The passenger of a small open-air-stored drone sits on a bare metal pan, and this part goes on top of it. The pan is 380 mm wide between upright cheeks. Four M6 screws with 10.5 mm heads hold it down, in two rows 400 mm apart, 150 mm each side of the centre line. The heads must stay reachable with the cushion in place. Behind the rear row the backrest begins, with its own padding.

A passenger of 100 kg sits here for some ten minutes at a time, often in wet clothes, and a lap belt crosses the top. Keep the height under 53 mm so that the belt guides in the cheeks still line up: they open from 37 to 55 mm above the pan, and the belt is 2 mm thick. The yearly number is 60.

Wet clothes rule out open foam that soaks up water, so this is closed-cell foam. For 60 a year it is routed from sheet, which needs no mould.

The block is 380 mm long, 370 mm wide and 45 mm thick. The width leaves 5 mm to each cheek. The length fits between the two screw rows: each end stops 10 mm short of the screw centres, so the heads are clear by nearly 5 mm and the seat can be unscrewed without peeling the cushion off.

A 100 kg passenger spread over the whole area presses with 981 N / 0.14 m² = 7 kPa. The top edge is rounded to 12 mm, so neither legs nor belt meet a sharp corner. The front corners have a 40 mm radius and the rear ones 20 mm. The underside is flat for gluing to the pan.

The part in FreeCAD (millimetres):

```python
"""Seat cushion. x runs aft, with the screw rows at x = -345 and 55 (the middle two FLOOR_BEAMS); y = 0 is the centre line and z = 0 the top of the pan."""

import FreeCAD as App
import Part
from FreeCAD import Vector

FLOOR_BEAMS = (-790, -345, 55, 180)
CUSHION_T = 45
CUSHION_R = 12


def upright_edges(shape, x):
    """The vertical edges of the cushion at x."""
    return [
        e for e in shape.Edges
        if abs(e.CenterOfMass.x - x) < 0.01 and abs(e.CenterOfMass.z - CUSHION_T / 2) < 0.01
    ]


front = FLOOR_BEAMS[1] + 10
back = FLOOR_BEAMS[2] - 10

part = Part.makeBox(back - front, 2 * 185, CUSHION_T, Vector(front, -185, 0))
part = part.makeFillet(40, upright_edges(part, front))
part = part.makeFillet(20, upright_edges(part, back))

top_edges = [e for e in part.Edges if e.CenterOfMass.z > CUSHION_T - 0.01]
part = part.makeFillet(CUSHION_R, top_edges)

result = part
Part.show(result)
```
